- Closes the back of a chiller cabinet and carries its fittings. Datum: centreline and bench, (x, z) in mm, x right seen from the front.
- Side panels leave 187 between them; deck skirt above z 516.
- M4 nuts: x ±84, z 60, 230, 398, 500.
- Base edge, z 16 to 18.3, lies 0.3 inside. Spills must drip outside it.
- Mains inlet 27 × 19.5 at (36, 42), M3 at x ±20 from it.
- Breaker 20 × 37 at (57, 415), M3 at z ±26; its cover's 2.9 screws (46, 481), (68, 349).
- Rocker 12.7 × 19 at (20, 392).
- Thermostat shaft 6 at (-18, 366), M3 at x ±14.
- M16 fittings (-56, 230.5), (0, 418); hose tail 8.4 at (-25, 264.7).
- M4 earth stud (58, 240).
- Vents, under 6 wide: 55 cm² between z 60 and 210, clear of the drains; 15 cm² near the pump bay's floor, z 260, for leaked propane.
- Plugs push by hand. 1,000 a year.

Everything this panel meets lies in one plane, so it stays flat: 185 × 498.5 mm of 1.21 mm steel, punched and powder-coated. That leaves 1 mm to each side panel.

The foot ends at z 16.5 and laps the base's edge by 1.8 mm, so liquid running down drips off outside. The same lap backs the panel up: pushed at the mains inlet, it flexes 0.3 mm and then rests on the base.

All vents use one slot, 4.6 × 29.5 mm, so one punch makes all 64. Four rows of twelve give 63 cm² for the lower bay, starting at x -19, clear of the drain at -56. A row of sixteen gives 21 cm² from z 277, low in the pump bay, because propane sinks.

Windows are 0.3 mm larger than the necks they take. The holes for the M4 screws are 5 mm, to absorb the frame's tolerance. Both M16 fittings and the hose tail share one 16.3 mm hole size.

The model, in build123d:

```python
"""Rear panel."""

from build123d import *

PANEL_T = 1.21
CLEAR_M3 = 3.4
WIDE_M4 = 5
STUD_D = 4
FOOT_H = 16
REAR_X = 92.5
REAR_TOP = 515
REAR_FOOT = FOOT_H + 0.5  # laps the edge of the base, so that what runs down the panel drips off outside
SLOT_W, SLOT_L, SLOT_PITCH, ROW_PITCH, SLOT_COLUMNS = 4.6, 29.5, 8.1, 35.75, 19
REAR_ROWS, REAR_COLUMNS, REAR_VENT = 4, 12, (28, 134)  # clear of the drains
BAY_COLUMNS, BAY_VENT = 16, (8, 292)  # airs the pump bay at its floor, where leaked propane would gather
SCREW_X = 84
REAR_SCREW_ZS = (60, 230, 398)
DECK_SCREW_Z = 500
SHELF_Z = 260
TANK_Y = 2
PORT_Y = 133
TANK_HALF = 75
TANK_DEPTH = 240
TANK_TOP = 526.5
TANK_FLOOR = TANK_TOP - TANK_DEPTH
TANK_OUT, TANK_UNDER = TANK_HALF + PANEL_T, TANK_FLOOR - PANEL_T
TANK_BACK = TANK_Y + TANK_OUT
DRAIN_X = -56
KNEE_REACH = PORT_Y - TANK_BACK
SPILL = (0, 515)
PAN_OUTLET = (-25, 4.7)
DRAIN_PORT = (DRAIN_X, TANK_UNDER - KNEE_REACH)
VALVE_THREAD = 16
OVERFLOW = (SPILL[0], 418)
OVERFLOW_D = 16
BREAKER, ROCKER, THERMOSTAT, INLET = (57, 415), (20, 392), (-18, 366), (36, 42)
BREAKER_SCREW, THERMOSTAT_SCREW, INLET_SCREW = 26, 14, 20
BREAKER_NECK, ROCKER_NECK, INLET_NECK, KNOB_HOLE, PANEL_PLAY = (20, 37), (12.7, 19), (27, 19.5), 10.3, 0.3
COVER_SCREWS = [(66, 11), (-66, -11)]
REAR_EARTH = (58, 240)
CUT = Mode.SUBTRACT


def at_y(y):
    return Plane.XZ.offset(-y)


def pair(u, v=0):
    return [(-u, v), (u, v)]


def above(points, z0):
    return [(x, z - z0) for x, z in points]


def pad(plane, w, h, thick, r=0, at=((0, 0),), both=False, mode=Mode.ADD):
    with BuildSketch(plane) as outline:
        with Locations(*at):
            RectangleRounded(w, h, r) if r else Rectangle(w, h)
    extrude(outline.sketch, thick, both=both, mode=mode)


def window(plane, at, w, h, r=0, reach=3):
    pad(plane, w, h, reach, r, at, both=True, mode=CUT)


def bosses(plane, at, d, length, taper=0, mode=Mode.ADD):
    with BuildSketch(plane) as outline:
        with Locations(*at):
            Circle(d / 2)
    extrude(outline.sketch, length, taper=taper, mode=mode)


def holes(plane, at, d, reach=3):
    bosses(plane.offset(-reach), at, d, 2 * reach, mode=CUT)


def vents(plane, centre, rows, columns=SLOT_COLUMNS):
    with BuildPart(mode=Mode.PRIVATE) as punch:
        with BuildSketch():
            SlotOverall(SLOT_L, SLOT_W, rotation=90)
        extrude(amount=2, both=True)
    with Locations(plane.location * Pos(*centre)):
        with GridLocations(SLOT_PITCH, ROW_PITCH, columns, rows):
            add(punch.part, mode=CUT)


with BuildPart() as part:
    pad(at_y(0), 2 * REAR_X, REAR_TOP - REAR_FOOT, PANEL_T, at=[(0, (REAR_TOP + REAR_FOOT) / 2)])
    holes(at_y(0), [p for z in (*REAR_SCREW_ZS, DECK_SCREW_Z) for p in pair(SCREW_X, z)], WIDE_M4)
    holes(at_y(0), [DRAIN_PORT], VALVE_THREAD + PANEL_PLAY)
    holes(at_y(0), [REAR_EARTH], STUD_D)
    holes(at_y(0), [OVERFLOW, *above([PAN_OUTLET], -SHELF_Z)], OVERFLOW_D + PANEL_PLAY)
    holes(at_y(0), [THERMOSTAT], KNOB_HOLE)
    holes(at_y(0), [(THERMOSTAT[0] + s * THERMOSTAT_SCREW, THERMOSTAT[1]) for s in (1, -1)]
          + [(BREAKER[0], BREAKER[1] + s * BREAKER_SCREW) for s in (1, -1)]
          + [(BREAKER[0] - v, BREAKER[1] + u) for u, v in COVER_SCREWS]
          + [(INLET[0] + s * INLET_SCREW, INLET[1]) for s in (1, -1)], CLEAR_M3)
    for place, (w, h), r in ((BREAKER, BREAKER_NECK, 0), (ROCKER, ROCKER_NECK, 0), (INLET, INLET_NECK, 2)):  # the inlet is IEC 60320 C14
        window(at_y(0), [place], w + PANEL_PLAY, h + PANEL_PLAY, r)
    vents(at_y(0), REAR_VENT, REAR_ROWS, REAR_COLUMNS)
    vents(at_y(0), BAY_VENT, 1, BAY_COLUMNS)

result = part.part
```
